Inductive limit switches, M12 in size, watch two axes of a welding machine, and each needs a target to see. The target stands on a flat steel face over one M6 tapped hole; the thinnest plate is 10 mm thick. The switch comes over it from the side, with its sensing face 32 mm above that mounting face, and must trip at a repeatable place. At the axis's stop the switch's middle is still 4 to 6.4 mm short of the target's middle. Dust and spatter fall on it. Each machine has four, so 240 a year are needed.

An inductive switch wants plain steel close to its face, so this is a mild steel post 30 mm high, which leaves a 2 mm gap. That takes a switch rated for 4 mm; one rated for 2 mm is sure only to about 1.6 mm. It is round: the edge then lies at the same distance from the screw however the post is turned, and nothing has to be aligned. At 20 mm across it is wider than the 12 mm switch.

The top is solid, because the switch reads it. A screw down the middle would need an 11 mm counterbore there, and the ring left, 4.5 mm wide, would never cover more than about half of the switch's face, so the trip would not be sure. The solid top covers three quarters of it or more at the axis's stop.

The post is therefore held from below. Its base has an M6 thread 12 mm deep, and an M6 x 20 set screw is fixed in it with thread locker as a stud. The stud reaches 8 mm into the plate's thread and stays inside a 10 mm plate. Two flats 17 mm apart at the foot take a spanner; they are 10 mm high, so the edge that the switch meets stays round. Every other surface is round about one axis, so the post is turned from bar and tapped, the flats are milled, and it is then painted with its thread plugged.

The model, in build123d:

```python
"""Limit dog."""

import math
from functools import cache
from build123d import *

ADD, CUT = Mode.ADD, Mode.SUBTRACT
STOP_D = 20
DOG_H = 30
STUD_DEPTH = 12  # of the M6 thread in the base
FLATS, FLATS_H = 17, 10  # for a spanner


def turn(profile, breaks=(), size=0.5, mode=ADD):
    """A profile of (diameter, z) revolved about Z, with the corners named in breaks chamfered."""
    points = [(d / 2, z) for d, z in profile]
    with BuildSketch(Plane.XZ) as sketch:
        Polygon(*points, align=None)
        if breaks:
            chamfer([v for v in sketch.vertices() if any(math.dist((v.X, v.Y), points[k]) < 1e-4 for k in breaks)], size)
    revolve(sketch.sketch, Axis.Z, mode=mode)


@cache
def make_limit_dog():
    """Its top is solid for the switch; an M6 x 20 set screw, locked in the base, is its stud."""
    with BuildPart() as p:
        core = STUD_DEPTH + 3  # the core hole goes three pitches deeper than the thread
        turn([(0, core), (5, core), (5, STUD_DEPTH), (6, STUD_DEPTH), (6, 0), (STOP_D, 0), (STOP_D, DOG_H), (0, DOG_H)], (6,))
        with Locations(*[(0, side * (FLATS + STOP_D) / 2, FLATS_H / 2) for side in (-1, 1)]):
            Box(STOP_D, STOP_D, FLATS_H, mode=CUT)
    return p.part


result = make_limit_dog()
```
